A robot's turning column carries a steel pin that runs against an iron lug at each end of travel. We want something between them, so that a slow touch makes no noise and chips no paint.

- Lug: two flat upright faces, 29 mm either side of its middle plane. Each face runs from 196 to 226 mm out from the turning axis, measured along that plane, and has its top edge at z = 160. Its lower edge rises from z = 144 at the root to 152 at the tip.
- Pin: 20 mm across, upright, centre at radius 211 mm, tip at z = 146.
- Normal travel ends at 167° from the position opposite the lug. The pin must not touch before that.
- In a runaway the pin strikes with 39 kN; the lug takes this, and the piece may then be replaced.
- Oil mist and weld dust.
- One on each face: 800 a year.

The room follows from the travel. At 167° the pin's centre is 211 × sin 13° = 47.5 mm from the lug's middle plane. Less 29 mm of lug and 10 mm of pin, that leaves 8.5 mm. A pad 4 mm thick touches at 168°, about a degree past normal travel.

Nitrile rubber stands the oil. It is laser cut from sheet, which needs no mould for so small a piece, and glued on, since a screw head would lie in the pin's way.

The outline follows the lug's face: 26 mm long, 14 mm high at the root and 8 mm at the tip, with 1 mm corners. The pin touches about 207 mm out from the axis, where the pad is 12 mm high. The pad only softens a slow touch; at 39 kN it is squeezed flat and the iron behind it does the work.

CAD program (build123d, mm):

```python
"""Stop pad, drawn lying flat: the turning axis is at x = 0 and the lug points to -x, y is the height that the brief calls z, and z is the pad's thickness."""

import math
from collections import namedtuple
from build123d import *

LEAD = 0.5  # lead-in chamfer of bores and shaft ends
Holes = namedtuple("Holes", "axis spots d mouth floor kind", defaults=["drill"])  # kind: drill, tap, fine (pitch 1), ream, sink
Seat = namedtuple("Seat", "axis centre d mouth floor cored fit", defaults=[0, False])  # cored: the hole that is there before
Flat = namedtuple("Flat", "axis box mouth floor corner", defaults=[0])  # without a corner radius it is open all round
UP = (Align.CENTER, Align.CENTER, Align.MIN)
CUT = Mode.SUBTRACT
O = (0, 0)


def spot(axis, at, centre=O):
    u, v = centre
    return Vector({"x": (at, u, v), "y": (u, at, v), "z": (u, v, at)}[axis])


def level(axis, at):
    return Plane(spot(axis, at), spot(axis, 0, (1, 0)), spot(axis, -1 if axis == "y" else 1))


def place(axis, at, way=1, centre=O, turn=0):
    """Stands a piece with its z along the axis (or against it), and its x turned by so many degrees."""
    return Location(Plane(spot(axis, at, centre), spot(axis, 0, polar(1, turn)), spot(axis, way)))


def polar(r, angle, centre=O):
    return (centre[0] + r * math.cos(math.radians(angle)), centre[1] + r * math.sin(math.radians(angle)))


def rounded(*corners):
    """A polygon through (u, v, corner radius)."""
    with BuildSketch() as outline:
        Polygon(*[c[:2] for c in corners], align=None)
        for u, v, radius in corners:
            if radius:
                fillet(outline.vertices().sort_by_distance((u, v, 0))[0], radius)
    return outline.face()


def pad(u0, u1, v0, v1, radius=0):
    return rounded((u0, v0, radius), (u1, v0, radius), (u1, v1, radius), (u0, v1, radius))


def prism(axis, outline, a, b, mode=Mode.ADD):
    return extrude(level(axis, a) * outline, amount=abs(b - a), dir=spot(axis, 1 if b > a else -1), mode=mode)


def rods(axis, spots, d, a, b, mode=Mode.ADD):
    with Locations(*[place(axis, min(a, b), 1, s) for s in spots]):
        return Cylinder(d / 2, abs(b - a), align=UP, mode=mode)


def cutters(f):
    """What a feature takes away, with the stock over it."""
    out = 1 if f.mouth > f.floor else -1
    if isinstance(f, Holes):
        return rods(f.axis, f.spots, f.d, f.mouth + out * 0.1, f.floor, Mode.PRIVATE).solids()
    if isinstance(f, Flat):
        return prism(f.axis, pad(*f.box, f.corner), f.mouth + out, f.floor, Mode.PRIVATE).solids()
    r, depth = f.d / 2, abs(f.mouth - f.floor)
    mouth = [(r, depth - LEAD), (r + 2 * LEAD, depth + LEAD), (r + 2 * LEAD, depth + 1)] if f.fit else [(r, depth + 1)]
    seat = revolve(Plane.XZ * rounded(*[(u, v, 0) for u, v in [(0, 0), (r, 0), *mouth, (0, depth + 1)]]), Axis.Z, mode=Mode.PRIVATE)
    return (place(f.axis, f.floor, out, f.centre) * seat).solids()


def machine(features):
    """Cuts faces and seats, then holes, into the part that is being built."""
    for kinds in (Flat, Seat, Holes):
        if tools := [tool for f in features if isinstance(f, kinds) for tool in cutters(f)]:
            add(tools, mode=CUT)


DRUM_TOP = 160
STOP_PAD = 4


def stop_pad_flat():
    return rounded((-199, 146, 1), (-199, DRUM_TOP, 1), (-225, DRUM_TOP, 1), (-225, 152, 1))


flat = stop_pad_flat()
thick = STOP_PAD
taps = ()

with BuildPart() as piece:
    prism("z", flat, 0, thick)
    machine(taps)

result = piece.part
```
